A cup-shaped wrist housing on a robot needs a lid over its motor and cables. It comes off when the motor is changed.

Datum: the cup's vertical axis at the height of the pivot; u forward, v toward the forearm, z up. The cup is 116 across. Its rim is a plane through z = 59 on the axis, falling 25° toward +v. Behind u = -22 the rim folds down by 45° from that plane, since a 16 mm rod swings low over the back. The cup is open within a radius of 51, from v = -32.5 to 41. A wall rises at v = -33. On the pivot, which runs along v, an axle's flange 80 across fills v = 56 to 66, and a forearm turns beyond v = 67; farther than 50 from the pivot it reaches in, to v = 30 at 105.

M3 threads stand square to the rim at (u, v) = (48, -15), (40, 32), and square to the folded part at (-51.5, -15), (-43, 32).

No load but its own weight and the robot's jerks. It keeps dust and drips off. Yearly need: 300.

Two flat rims that meet at a fold ask for one sheet with one bend. Two plates would leave a joint on top, just where drips land.

I use 5052-H32 at 1.52 mm, cut by laser. It bends 45° on an inner radius of one thickness without trouble, and four M3 screws hold it flat. The bend follows the rim's fold, so the back drops away under the rod; a flat lid would stand in its path.

In plan the edge runs at a radius of 57.5, half a millimetre inside the cup's. On one side the lid stops at v = -31, 2 mm short of the upright wall, and on the other at v = 52.5, 3 mm short of the axle's flange and clear of the forearm.

The holes are 3.4 mm, two in each flat. After deburring it is painted. Once it is screwed on, a bead of neutral-cure silicone, 5 mm wide, closes its whole edge along the wall: it fills the 2 mm gap and lies 3 mm on the lid. At the lid's height the wall runs only from u = -32 to 34, and the opening from -39 to 39, so past the wall's ends the bead is spread 3 mm onto the casting instead. The cup is open to v = -32.5 and the lid ends at v = -31, so without the bead a slot 1.5 mm wide and, in plan, 79 mm long would let in the water that runs down the wall. A longer lid wouldn't close it surely, since only 0.5 mm of rim lies between the opening and the wall, and the play of the screws and the casting's tolerance use that up. The bead is cut and renewed at each motor change. Elsewhere the lid overlaps the rim without a gasket, so it sheds dust and drips but isn't tight against oil mist.

The part in FreeCAD (millimetres):

```python
"""Wrist lid, drawn in the rim's plane: the origin is where the cup's axis meets it, 59 above the brief's datum; x is forward, y runs down the slope, and z = 0 is the underside."""

import math
import FreeCAD as App
import Part
from FreeCAD import Vector

CLEARANCE = {3: 3.4, 4: 4.5, 5: 5.5, 6: 6.6, 8: 9, 10: 11}


def polar(radius, angle):
    return radius * math.cos(math.radians(angle)), radius * math.sin(math.radians(angle))


CUP_D = 116
CUP_TOP = 59
CUP_SLOPE = 25
HORN_IN = -33
PAD_OUT = 56
LID_T, LID_SCREWS, FLAP_SCREWS = 1.52, ((48, -15), (40, 32)), ((-51.5, -15), (-43, 32))
LID_FOLD, LID_BEND = -22, 45  # behind this line the cup falls away under the top rod
CUP_RIM = App.Placement(Vector(0, 0, CUP_TOP), App.Rotation(Vector(1, 0, 0), -CUP_SLOPE))
FLAP = App.Placement(Vector(LID_FOLD, 0, 0), App.Rotation(Vector(0, 1, 0), -LID_BEND))  # from the rim's plane to that of the lid's flap
CUP_FLAP = CUP_RIM * FLAP


def onto(plane, u, v):
    """Where a spot of the wrist's plan lies on a sloping plane, in that plane's coordinates."""
    normal = plane.Rotation.multVec(Vector(0, 0, 1))
    drop = (Vector(u, v, 0) - plane.Base).dot(normal) / normal.z
    spot = plane.inverse().multVec(Vector(u, v, -drop))
    return Vector(spot.x, spot.y, 0)


LID_SPOTS = [onto(CUP_RIM, *spot) for spot in LID_SCREWS]
FLAP_SPOTS = [onto(CUP_FLAP, *spot) for spot in FLAP_SCREWS]
LID_SETBACK = LID_T * math.tan(math.radians(LID_BEND / 2))  # from the fold to where the bend begins; its inner radius is one thickness


def lid_plates():
    """The lid's top in the rim's plane and its flap in the flap's, each up to the bend; and the bend's two ends."""
    r, horn, pad = CUP_D / 2 - 0.5, HORN_IN + 2, PAD_OUT - 3.5  # a silicone bead fills the 2 beside the wall
    first, last = (math.degrees(math.asin(v / r)) for v in (horn, pad))
    front = [onto(CUP_RIM, *polar(r, first + (last - first) * k / 4)) for k in range(5)]
    rear = [onto(CUP_FLAP, *polar(r, 180 - first - (last - 6 - first) * k / 4)) for k in range(5)]
    ends, plates = (front[0].y, front[-1].y), []
    for rim, bend, holes in ((front, LID_FOLD + LID_SETBACK, LID_SPOTS), (rear, -LID_SETBACK, FLAP_SPOTS)):
        arcs = [Part.Arc(*rim[:3]).toShape(), Part.Arc(*rim[2:]).toShape()]
        sides = Part.makePolygon([rim[-1], Vector(bend, ends[1], 0), Vector(bend, ends[0], 0), rim[0]])
        plate = Part.Face(Part.Wire(arcs + sides.Edges)).extrude(Vector(0, 0, LID_T))
        for spot in holes:
            plate = plate.cut(Part.makeCylinder(CLEARANCE[3] / 2, LID_T + 2, spot - Vector(0, 0, 1)))
        plates.append(plate)
    return plates[0], plates[1], ends


flat, flap, (first, last) = lid_plates()
flap = flap.transformed(FLAP.toMatrix())

x = LID_FOLD + LID_SETBACK
section = Part.Face(Part.makePolygon([
    Vector(x, first, 0),
    Vector(x, last, 0),
    Vector(x, last, LID_T),
    Vector(x, first, LID_T),
    Vector(x, first, 0),
]))
bend = section.revolve(Vector(x, 0, -LID_T), Vector(0, -1, 0), LID_BEND)

result = flat.multiFuse([bend, flap]).removeSplitter()
Part.show(result)
```
